One of two side plates that join a prosthetic wrist's flexion joint to its rotation housing; ten a year, used dry indoors. Take the flexion axis as x = 0, z = 0, with x toward the hand. The plate's inner face lies 17.5 mm from the centreline and the wrist arm seats at 20.5 mm. The housing takes M3 screws at (-100, 8), (-100, -4), (-76, -4) and 2 mm dowels at (-94, 3.5), (-77, 6). A cross tie takes M4 at (-46.5, 11.5), and a bulkhead M3 at (-22.5, 0). The arm needs an M3 thread at (-15.2, 0) and 2 mm dowels at (-18.5, ±4.4). A stop lug of the moving ring lands on a 3 mm corner radius centred at (-13.5, -4.4). Let the plate alone carry 100 N and 10.2 Nm arriving at the flexion axis.

The neighbours leave 3 mm for the plate, and its job is bending in its own plane. I mill it from 7075-T6 in two set-ups.

The front is a tongue 14.8 mm high, which carries the arm and ends in the stop corner. Its weakest section is at the arm's two dowel holes: 10.2 Nm + 100 N × 18.5 mm = 12.05 Nm, over the 78 mm³ that the holes leave, gives 155 MPa. The alloy yields at about 500 MPa.

Behind the tongue the plate rises to z = 24, so it has depth where the moment grows toward the housing. A rib 2 mm proud and 4.3 mm wide stiffens the leaning front edge, and its outer edges are rounded 1 mm. There is one window of 11 × 16 mm.

Dowel holes are reamed through, so the dowels set the position and the screws only clamp. The M3 thread at the arm uses the full 3 mm.

The part in FreeCAD (millimetres):

```python
"""Near plate."""

import FreeCAD as App
import Part
from FreeCAD import Vector
import math

DOWEL_D = 2
CLEAR = {1.6: 1.8, 2: 2.2, 2.5: 2.7, 3: 3.2, 4: 4.3}
PLATE_IN = 17.5
PLATE_OUT = 20.5
PLATE_LOW = -7.4
PLATE_R = 3
NEAR_END = -10.5
ARM_DOWELS, HUB_DOWELS = [(-18.5, z) for z in (-4.4, 4.4)], [(-94, 3.5), (-77, 6)]
ARM_SCREW_X = -15.2
BULKHEAD_X = -22.5
TIE_AT = (-46.5, 11.5)
WRIST_BOARD_Z = 17.3
HUB_BACK = -104
HUB_SCREWS = [(-100, 8), (-100, -4), (-76, -4)]
FAR = Vector(0, 1, 0)


def outline(*corners):
    """A closed outline through corners (x, z), each rounded by a third number."""
    spots, path = [Vector(x, 0, z) for x, z, r in corners], []
    for k, (x, z, r) in enumerate(corners):
        at = spots[k]
        a = (spots[k - 1] - at).normalize()
        b = (spots[(k + 1) % len(spots)] - at).normalize()
        half = a.getAngle(b) / 2
        middle = (a + b).normalize()
        path.append((at + a * (r / math.tan(half)), at + middle * (r / math.sin(half) - r), at + b * (r / math.tan(half))))
    edges = []
    for before, corner in zip(path[-1:] + path, path):
        edges.append(Part.LineSegment(before[-1], corner[0]).toShape())
        edges.append(Part.Arc(*corner).toShape())
    return Part.Face(Part.Wire(edges))


def oblong(x0, z0, x1, z1, r):
    return outline((x0, z0, r), (x1, z0, r), (x1, z1, r), (x0, z1, r))


def pad(start, end, face):
    """Extrudes a face drawn in (x, z) along y."""
    return face.translated(FAR * start).extrude(FAR * (end - start))


def hole(d, x, z=0):
    return Part.makeCylinder(d / 2, PLATE_OUT - PLATE_IN + 2, Vector(x, -PLATE_OUT - 1, z), FAR)


plate = pad(-PLATE_OUT, -PLATE_IN, outline((HUB_BACK, PLATE_LOW, 2), (NEAR_END, PLATE_LOW, PLATE_R), (NEAR_END, -PLATE_LOW, PLATE_R), (-31.5, -PLATE_LOW, 2.1), (-28, 24, 4), (-66, 24, 10), (HUB_BACK, WRIST_BOARD_Z, 3)))

# stiffening rib along the front edge
rib = pad(-PLATE_OUT - 2, -PLATE_OUT, outline((-38.6, -5, 2), (-34.2, -5, 2), (-28.6, 22, 2), (-33, 22, 2)))
rib = rib.makeFillet(1, [e for e in rib.Edges if e.CenterOfMass.y < -PLATE_OUT - 1.9])
plate = plate.fuse(rib)

holes = [hole(CLEAR[3], BULKHEAD_X), hole(CLEAR[4], *TIE_AT)]
holes += [hole(CLEAR[3], *at) for at in HUB_SCREWS]
holes.append(pad(-PLATE_OUT - 1, -PLATE_IN + 1, oblong(-70, -2, -59, 14, 3)))
holes += [hole(DOWEL_D, *at) for at in ARM_DOWELS + HUB_DOWELS]
holes.append(hole(3, ARM_SCREW_X))

result = plate.cut(holes)
Part.show(result)
```
